Rear plug of an underwater gripper arm; the arm's only lead enters here. Datum: the rear end of the arm's tube, mm.
- Tube: aluminium, 40 outside. Mouth 37 diameter for 6.5, then a bore of 36 to 16 deep. Three holes for M3 screws lie 4.5 in, evenly spaced, one at the top.
- A motor inside begins 17 in from the tube's end.
- Behind, another housing's wall stands 22 from the tube's end. Above there is free room.
- Lead: 5 diameter, four cores. Its fitting has an M10 x 1.5 thread 20 long and needs a flat seat of 15 diameter.
- O-ring 32 x 2.
- 20 bar outside, 2.5 kN on the end; fresh and sea water.
- One per vehicle, 40 a year.

A lead cannot leave straight back with 22 mm of room, so it has to turn upwards inside the plug. That needs a solid piece. Acetal turns easily, does not corrode beside the aluminium tube, and takes the long M10 thread.

The part behind the tube is 20 mm long, just enough for a 17 mm spot face, cut flat 18 mm from the axis. The port runs down from it past the centre. A 6 mm hole, 7.5 mm below the axis, meets its bottom and brings the cores forward into a 26 mm recess, clear of the motor.

The spigot reaches 15 mm into the tube, in two steps like the tube's bore. Its groove has a root of 32.8 mm, which squeezes the 2 mm cord by 20 per cent. Three M3 threads lie behind the seal, on the wet side. Water pressure pushes the shoulder onto the tube's end with about 14 MPa, which acetal bears.

The model, in FreeCAD:

```python
"""Gripper tail. Z runs forward from its rear face, so the rear end of the arm's tube lies at z = 20; Y is up."""

import math
import FreeCAD as App
import Part
from FreeCAD import Vector

PY = Vector(0, 1, 0)
NY = Vector(0, -1, 0)
DOWN = Vector(0, 0, -1)
PITCH = {3: 0.5, 10: 1.5}
SPIGOT_PLAY = 0.1


def drilled(at, along, d, depth):
    return Part.makeCylinder(d / 2, depth + 0.2, at - along * 0.2, along)


def tapped(at, along, m, length):
    return [drilled(at, along, m - PITCH[m], length + 1.6 * PITCH[m]), drilled(at, along, m, length)]


def radial(d, z, start=90):
    """Three places round a diameter, each with its outward direction."""
    places = []
    for k in range(3):
        angle = math.radians(start + k * 120)
        n = Vector(math.cos(angle), math.sin(angle), 0)
        places.append((n * (d / 2) + Vector(0, 0, z), n))
    return places


TOOL_D = 40
PORT_M = 10
ARM_BORE = 36
TAIL_L = 20
ARM_SPIGOT = 15
ARM_SCREW = 4.5
ARM_MOUTH = (37, 6.5)
TAIL_PORT_Z, TAIL_FLAT, TAIL_SPOT, TAIL_THREAD, TAIL_WAY_Y, TAIL_FLOOR = 10.5, 18, 17, 20, -7.5, 32

mouth_d = ARM_MOUTH[0] - SPIGOT_PLAY
spigot_d = ARM_BORE - SPIGOT_PLAY
step_z = TAIL_L + ARM_MOUTH[1] - 0.2
end_z = TAIL_L + ARM_SPIGOT
groove_d, groove_z, groove_w = 32.8, 29, 2.8

# Diameters and heights of the half section, on the XZ plane
TAIL = [
    (0, 0), (38, 0), (TOOL_D, 1), (TOOL_D, TAIL_L),
    # the spigot that enters the tube, with its groove
    (mouth_d, TAIL_L), (mouth_d, step_z), (spigot_d, step_z),
    (spigot_d, groove_z), (groove_d, groove_z),
    (groove_d, groove_z + groove_w), (spigot_d, groove_z + groove_w),
    (spigot_d, end_z - 1), (spigot_d - 1, end_z),
    # the recess in its front
    (26, end_z), (26, TAIL_FLOOR), (0, TAIL_FLOOR),
]
points = [Vector(d / 2, 0, z) for d, z in TAIL]
section = Part.Face(Part.makePolygon(points + points[:1]))
tail = section.revolve(Vector(0, 0, 0), Vector(0, 0, 1), 360)

port = Vector(0, TAIL_FLAT, TAIL_PORT_Z)
holes = [Part.makeCylinder(TAIL_SPOT / 2, 3, port, PY)]
for p, n in radial(mouth_d, TAIL_L + ARM_SCREW):
    holes += tapped(p, -n, 3, 7.2)
holes.append(drilled(Vector(0, TAIL_WAY_Y, TAIL_FLOOR), DOWN, 6, TAIL_FLOOR - TAIL_PORT_Z))
holes += tapped(port, NY, PORT_M, TAIL_THREAD + 2.3)

for hole in holes:
    tail = tail.cut(hole)

result = tail.removeSplitter()
Part.show(result)
```
